Please design the anticlockwise propeller (seen from above) for a 115 g quadcopter; two of its four rotors use it, so 400,000 a year.

It must lift 29 g in hover on no more than 2 mN m, and about 50 g at the motor's 2.9 mN m peak. Speed is 16,500 rpm in hover and 22,000 at most.

The datum is the top face of the motor's bell, 14.6 mm across. The 1.5 mm shaft ends 4.1 mm above it and is knurled to 1.55 mm between 1.0 and 3.5 mm. The rotor turns in a ring whose bore is 68 mm at its narrowest. The ring ends 5 mm above the datum, and the blades must stay below that edge. Fixed spokes lie below the datum.

Users replace it at home, with a thin fork to lever it off. It will hit curtains and furniture.

Because it will strike things, the propeller is moulded in polypropylene, which bends where a stiffer plastic would chip.

Its diameter is 62 mm, with three blades. The chord is 10 mm at a radius of 16 mm and 3.6 mm at the tip. Blade angle falls from 30° at the root to 12° at the tip, which keeps the pitch at 37 to 41 mm over the outer half. I estimate 1.6 mN m for 29 g and 52 g at peak torque, both to be tested.

The 1.46 mm bore presses onto the shaft over about 3.6 mm, with 0.09 mm of interference on the knurl. A central boss seats on the bell, while the 14.4 mm cap round it ends 0.75 mm higher. The fork goes into that gap.

The cap is hollow with 0.9 mm walls, to save mass and avoid sink marks. The blades' edges are blunt, which is kinder to fingers and fills more easily.

CAD program (build123d, mm):

```python
"""Propeller CCW. The datum, the top face of the motor's bell, lies at z = 16; the boss is drawn 0.05 mm above it."""

import math
from functools import cache
from build123d import *

DRAFT = 1.0
BELL_TOP = 16
HUB_D, HUB_TOP, HUB_WALL, PROP_D, BLADES, PROP_BORE = 14.4, 21, 0.9, 62, 3, 1.46
HUB_BOTTOM = BELL_TOP + 0.8  # room for the fork that lifts a propeller off
BLADE = [(5.9, 5.6, 0, 30, 1.1, 18.8), (10, 7.6, 0.2, 26, 1.0, 18.9), (16, 10, 0.3, 20, 0.9, 18.9), (22, 9.6, 0, 15.5, 0.85, 18.9), (27, 7.4, -0.8, 13, 0.8, 18.9), (PROP_D / 2 - 0.3, 3.6, -2, 12, 0.75, 18.9)]


def tan(degrees):
    return math.tan(math.radians(degrees))


def polar(radius, degrees):
    return radius * math.cos(math.radians(degrees)), radius * math.sin(math.radians(degrees))


def peg(x, y, diameter, z0, z1, draft=0.0):
    """A round pin with that diameter at z0, which narrows by the draft on its way up or down to z1."""
    base, height = Plane((x, y, z0), z_dir=(0, 0, z1 - z0)), abs(z1 - z0)
    return Solid.make_cone(diameter / 2, diameter / 2 - height * tan(draft), height, base) if draft else Solid.make_cylinder(diameter / 2, height, base)


def turned(points):
    """A solid of revolution about z through (r, z) points."""
    return Solid.revolve(Face(Wire.make_polygon([(r, 0, z) for r, z in points])), 360, Axis.Z)


def blade_point(station, along_chord, off_chord=0.0):
    """A point of a blade's section, from -0.5 at the trailing to 0.5 at the leading edge."""
    radius, chord, sweep, angle, _, height = station
    (cos, sin), u = polar(1, angle), along_chord * chord
    return Vector(radius, sweep + u * cos - off_chord * sin, height + u * sin + off_chord * cos)


def blade_section(station):
    """A cambered section with blunt edges."""
    thick, edge = station[4], Vector(0, 0, 0.22)
    trailing, leading = blade_point(station, -0.5), blade_point(station, 0.5)
    upper = Edge.make_bezier(trailing + edge, blade_point(station, -0.2, thick * 0.85), blade_point(station, 0.38, thick * 1.05), leading + edge)
    lower = Edge.make_bezier(leading - edge, blade_point(station, 0.35, -thick * 0.3), blade_point(station, -0.25, -thick * 0.25), trailing - edge)
    return Wire([upper, Edge.make_line(leading + edge, leading - edge), lower, Edge.make_line(trailing - edge, trailing + edge)])


@cache
def make_propeller_ccw():
    """Three blades on a cap that covers the motor's bell."""
    radius, bottom, boss = HUB_D / 2, BELL_TOP + 0.05, 1.9
    with BuildPart() as part:
        add(peg(0, 0, HUB_D, HUB_BOTTOM, HUB_TOP, DRAFT))
        fillet(part.edges().sort_by(Axis.Z)[-1], 0.5)
        with PolarLocations(0, BLADES):
            add(Solid.make_loft([blade_section(station) for station in BLADE]))
        add(turned([(boss, bottom), (radius - HUB_WALL, bottom), (radius - HUB_WALL - 0.1, HUB_TOP - HUB_WALL), (boss + 0.1, HUB_TOP - HUB_WALL)]), mode=Mode.SUBTRACT)
        add(turned([(0, bottom), (boss - 0.05, bottom), (boss, HUB_BOTTOM), (0, HUB_BOTTOM)]))  # seats on the bell
        add(turned([(0, bottom), (PROP_BORE / 2 + 0.3, bottom), (PROP_BORE / 2, bottom + 0.3), (PROP_BORE / 2, HUB_TOP - 0.4), (PROP_BORE / 2 + 0.3, HUB_TOP), (0, HUB_TOP)]), mode=Mode.SUBTRACT)
    return part.part


result = make_propeller_ccw()
```
